This plate closes a 250 A AC fuse link's lower end, holds its blade and gives the puller a lug. Measure from the body's axis, y rearwards.

- Body: ceramic, 53 x 59 mm, 0.6 mm chamfers, gasket between. Only the lug may overhang.
- Screws: four, 3.5 mm, at x ±20.5, y ±23.5; their holes scatter 1%.
- Blade: copper, round-edged, 6 by 25 mm along y, centred at y 3. Shoulders at both edges bear on the inner face. No play.
- Sand port: y -16.5, closed by a 5.56 mm plug with 0.3 mm radius under its flange.
- Lug: seat at y -32.5, end 9 to 11 mm further; neck 6 wide; shoulder 20 to 22 at the seat, 25 at its root; 2.5 thick overall.

The lug is pulled forwards with 200 N while jaws grip the blade 22 mm below mid-plate. Up to 110 °C; 200,000 a year.

One stamping can be both cover and lug, so the pull crosses no joint between them, and 200,000 a year pays for the die. I choose 2 mm 5052-H32 aluminium; magnetic steel round a blade carrying 250 A AC would heat up. The neck sees 200 / (6 x 2) = 17 MPa. A rib pressed up 0.5 mm brings the lug to 2.5 mm without thicker sheet.

The pull also tips the blade, with 200 x 22 = 4,400 N·mm. The slot's ends are countersunk outside, so copper staked into them clamps the plate against the shoulders. Two ribs 0.4 mm high run front to rear and stiffen the plate a little.

At 51 x 57 mm, the edge stays inside the body's chamfer. Screw holes are 4.3 mm: 1% scatter moves one 0.31 mm, and the clearance is 0.4 mm all round. The 5.5 mm port grips the plug, and its 0.35 mm countersink clears the flange's radius.

CAD program (build123d, mm):

```python
"""Bottom plate, drawn with its outside up; the inner face lies on z = 0."""

from build123d import *

BLADE_W = 25
BLADE_T = 6
LUG_SEAT = 48
LUG_H = 9.5
SEAT_ROOT, SEAT_W, NECK_W, NECK_L, LUG_W = 25, 22, 6, 3, 9.5
BLADE_Y = 3
PLATE_W, PLATE_D, PLATE_R, PLATE_T = 51, 57, 5, 2
LUG_R, SEAT_R = 0.6, 1
RIB_X, RIB_L, RIB_W, RIB_H = 13.5, 28, 2.5, 0.4
LUG_RIB_W, LUG_RIB_H, LUG_RIB_FROM = 2, 0.5, -31
SLOT_PLAY, SLOT_SINK = 0.1, 0.5  # a side, round the blade; the slot's ends are countersunk for the stakes
PORT_Y, PORT_D, PORT_SINK = -16.5, 5.5, 0.35  # the sand port, countersunk for the radius under the plug's flange
STEM_Y, KEY_LEFT, KEY_RIGHT, KEY_W = -25, -2.8, 5.6, 2  # a slot that this plate does without
SEAT_Y = BLADE_Y + BLADE_W / 2 - LUG_SEAT
LUG_END = SEAT_Y - LUG_H
RIBS = [(-RIB_X, 0, RIB_L, RIB_W, RIB_H), (RIB_X, 0, RIB_L, RIB_W, RIB_H),
        (0, LUG_END, 2 * (LUG_RIB_FROM - LUG_END), LUG_RIB_W, LUG_RIB_H)]
SCREW_X, SCREW_Y = 20.5, 23.5
CLEAR_D = 4.3
SCREWS = [(i * SCREW_X, j * SCREW_Y) for i in (-1, 1) for j in (-1, 1)]
EDGE_Y = (BLADE_W - BLADE_T) / 2  # from the blade's middle to the centre of a round edge
EDGES = [(0, BLADE_Y - EDGE_Y), (0, BLADE_Y + EDGE_Y)]
SINK_R = BLADE_T / 2 + SLOT_PLAY + SLOT_SINK


def rounded(corners):
    """A face from corners that each have a radius."""
    with BuildSketch(mode=Mode.PRIVATE) as shape:
        Polygon(*[c[:2] for c in corners], align=None)
        for x, y, r in corners:
            fillet(shape.vertices().sort_by_distance((x, y, 0))[0], r)
    return shape.sketch


def blade_section(y=0, out=0):
    """The round-edged bar about y, grown all round by out."""
    with BuildSketch(mode=Mode.PRIVATE) as bar:
        with Locations((0, y)):
            SlotOverall(BLADE_W + 2 * out, BLADE_T + 2 * out, rotation=90)
    return bar.sketch


def plate_outline():
    """Corners of an end plate with its T-shaped lug: x, y, radius."""
    half = [(PLATE_W / 2, PLATE_D / 2, PLATE_R), (PLATE_W / 2, -PLATE_D / 2, PLATE_R),
            (SEAT_ROOT / 2, -PLATE_D / 2, SEAT_R), (SEAT_W / 2, SEAT_Y, LUG_R), (NECK_W / 2, SEAT_Y, LUG_R),
            (NECK_W / 2, SEAT_Y - NECK_L, LUG_R), (LUG_W / 2, SEAT_Y - NECK_L, LUG_R), (LUG_W / 2, LUG_END, LUG_R)]
    return half + [(-x, y, r) for x, y, r in reversed(half)]


def key_outline():
    """Corners of a slot that is cut only if flag_slot is set; not in this plate."""
    front, rear = STEM_Y - KEY_W / 2, STEM_Y + KEY_W / 2
    return [(KEY_LEFT, front, 0.3), (KEY_RIGHT, front, 0.9), (KEY_RIGHT, rear, 0.9), (KEY_LEFT, rear, 0.3)]


def ribbed_sheet(outline):
    """Sheet of the given outline with the ribs pressed up in it."""
    with BuildPart(mode=Mode.PRIVATE) as sheet:
        extrude(outline, amount=PLATE_T)
        for x, y, length, width, height in RIBS:
            for z, mode in (PLATE_T, Mode.ADD), (0, Mode.SUBTRACT):
                with BuildSketch(Plane.XY.offset(z)):
                    with Locations((x, y)):
                        SlotOverall(length + 2 * height, width + 2 * height, rotation=90)
                extrude(amount=height, taper=45, mode=mode)
        extrude(outline, amount=2 * PLATE_T, both=True, mode=Mode.INTERSECT)
    return sheet.part


flag_slot = False

with BuildPart() as plate:
    add(ribbed_sheet(rounded(plate_outline())))
    with BuildSketch():
        add(blade_section(BLADE_Y, SLOT_PLAY))
        with Locations(SCREWS):
            Circle(CLEAR_D / 2)
        if flag_slot:
            add(rounded(key_outline()))
    extrude(amount=PLATE_T, mode=Mode.SUBTRACT)
    with Locations((0, PORT_Y, PLATE_T)):
        CounterSinkHole(PORT_D / 2, PORT_D / 2 + PORT_SINK, counter_sink_angle=90)
    with Locations([(x, y, PLATE_T) for x, y in EDGES]):
        CounterSinkHole(BLADE_T / 2 + SLOT_PLAY, SINK_R, counter_sink_angle=90)

result = plate.part
```
